Background: two open gears run on the outside of a winch's drive plate. They need a cover against dripping water, road dust and fingers. Heights are above the plate's outer face; x is measured from the large gear's axis.

- Large gear: 80 mm over its teeth, up to 8 mm high. Its 18 mm hub reaches 10.5 mm, and a 14 mm end washer 13.5 mm.
- Small gear at x = −59.5 mm: 43 mm over its teeth, up to 8 mm high, with a 14 mm washer up to 10 mm.
- The plate's edge round the large gear is 83 mm across and 6 mm thick.
- M3 threads in the plate at x = −40.5, y = ±18 mm.
- The large gear's end screw stays reachable through a hole closed by a standard 22 mm rubber plug. The plug is hollow, 19.5 mm across inside, to 0.8 mm above the cover's face.
- Fixed structure passes 45 mm from the large gear's axis.
- 40 a year, with no money for a mould.

Forty a year without a mould points to printing, and PA12 powder needs no supports in a deep shell. The cover follows the gears as a keyhole of two lobes, 86 and 49 mm across. With 2 mm walls it leaves 1 mm round both sets of teeth, and its large lobe stays 2 mm inside the fixed structure.

It is 13.5 mm high with a 2 mm floor. The large gear's washer reaches just as high, so it stands in the 22 mm plug hole and the whole cover need not be deeper.

The waist between the lobes is filled to an 18 mm radius. That puts solid material where the two M3 screws pass, outside the gear room, so they clamp without crushing a wall.

Round the large lobe a skirt laps the plate's edge by 3 mm, with 0.4 mm of play, so drips run past the joint. It stops short of the small lobe, where the plate carries on.

The part in FreeCAD (millimetres):

```python
"""Gear cover."""

import math
import FreeCAD as App
import Part
from FreeCAD import Vector

MODULE = 1
GEAR_TEETH = 78
PINION_TEETH = 41
MOTOR_X = -MODULE * (GEAR_TEETH + PINION_TEETH) / 2
DRIVE_PLATE_D = 83
COVER_D, COVER_LOBE_D, COVER_H, COVER_WALL, COVER_FLOOR, COVER_SKIRT, COVER_WAIST = 86, 49, 13.5, 2, 2, 3, 18
HUB_PLUG_HOLE = 22
COVER_SCREWS = [(-40.5, 18), (-40.5, -18)]
CLEAR = {2.5: 2.9, 3: 3.4, 4: 4.5, 5: 5.5, 6: 6.6}


def rod(d, z0, z1, x=0, y=0):
    return Part.makeCylinder(d / 2, z1 - z0, Vector(x, y, z0))


def keyhole(z):
    """The cover's outline: two lobes joined by waist arcs tangent to both."""
    r_cover, r_lobe = COVER_D / 2, COVER_LOBE_D / 2
    to_cover, to_lobe = r_cover + COVER_WAIST, r_lobe + COVER_WAIST

    # Centre of the upper waist arc
    wx = (to_cover**2 - to_lobe**2 + MOTOR_X**2) / (2 * MOTOR_X)
    wy = math.sqrt(to_cover**2 - wx**2)
    waist = Vector(wx, wy, 0)
    motor = Vector(MOTOR_X, 0, 0)

    # Its ends on the two lobes, and its middle
    a = waist * (r_cover / to_cover)
    b = motor + (waist - motor) * (r_lobe / to_lobe)
    inward = (a - waist) + (b - waist)
    m = waist + inward * (COVER_WAIST / inward.Length)

    def upper(p):
        return Vector(p.x, p.y, z)

    def lower(p):
        return Vector(p.x, -p.y, z)

    arcs = [
        Part.Arc(lower(a), Vector(r_cover, 0, z), upper(a)),
        Part.Arc(upper(a), upper(m), upper(b)),
        Part.Arc(upper(b), Vector(MOTOR_X - r_lobe, 0, z), lower(b)),
        Part.Arc(lower(b), lower(m), lower(a)),
    ]
    return Part.Face(Part.Wire([arc.toShape() for arc in arcs]))


def make_gear_cover():
    """Its rim lies on the drive plate's outer face at z = 0, and its skirt laps the plate's edge; the brief's heights run along -Z."""
    cover = keyhole(-COVER_H).extrude(Vector(0, 0, COVER_H + COVER_SKIRT))
    cover = cover.makeFillet(2, [e for e in cover.Edges if e.CenterOfMass.z < -COVER_H + 0.01])

    # Above the rim only the skirt stays, clear of the motor's lobe
    skirt_x = -COVER_D / 2 + 15
    cover = cover.cut(rod(DRIVE_PLATE_D + 0.8, 0, COVER_SKIRT + 1))
    cover = cover.cut(Part.makeBox(60, COVER_D + 2, COVER_SKIRT + 1, Vector(skirt_x - 60, -COVER_D / 2 - 1, 0)))

    cavity = rod(COVER_D - 2 * COVER_WALL, COVER_FLOOR - COVER_H, 0).fuse(
        rod(COVER_LOBE_D - 2 * COVER_WALL, COVER_FLOOR - COVER_H, 0, MOTOR_X)
    ).removeSplitter()
    cover = cover.cut(cavity)

    cover = cover.cut(rod(HUB_PLUG_HOLE, -COVER_H - 1, 0))
    for x, y in COVER_SCREWS:
        cover = cover.cut(rod(CLEAR[3], -COVER_H - 1, 1, x, y))
    return cover.removeSplitter()


result = make_gear_cover()
Part.show(result)
```
